A side boom on a mowing robot hinges upward over bumps and drops back; this pad is what it lands and rests on. Measured from the hinge pin's axis, the fork's floor lies 13 mm below and ends 33 mm outboard, and the boom's flat tongue, 40 mm wide in a 42.6 mm slot, rests 11.2 mm below. The boom weighs about 5 kg with its centre 0.3 m out, a moment of 15 N m, outdoors in wet grass and sun; 100 pads are needed a year.

The gap between floor and tongue is 13 - 11.2 = 1.8 mm. I fill it with 2 mm EPDM sheet, so the pad is squeezed by 0.2 mm and the boom doesn't rattle. EPDM stands sun and water.

The force depends on where the pad lies. At the outboard end of the floor, with its middle 25 mm from the pin, it carries 15 / 0.025 = 600 N. Nearer the pin that would climb quickly. A piece 16 mm long and as wide as the tongue, 40 mm, spreads this to 0.9 MPa.

It is laser cut from flat sheet, with 2 mm corners and no holes, and can be glued to the floor.

The part in CadQuery (millimetres):

```python
"""Boom pad. x points outboard, with the hinge pin's axis at x = 8; z = 0 is the pad's underside, on the fork's floor, 13 below that axis."""

import cadquery as cq

BOOM_CRANK = (17, -77)
BOOM_HUB_D = 48
BOOM_PAD_L = 16
BOOM_PAD_T = 2
ARM_W = 40

HUB_OUTER = BOOM_CRANK[0] + BOOM_HUB_D / 2

result = (
    cq.Workplane("XY", origin=(HUB_OUTER - BOOM_PAD_L / 2, 0, 0))
    .rect(BOOM_PAD_L, ARM_W)
    .extrude(BOOM_PAD_T)
    .edges("|Z")
    .fillet(2)
)
```
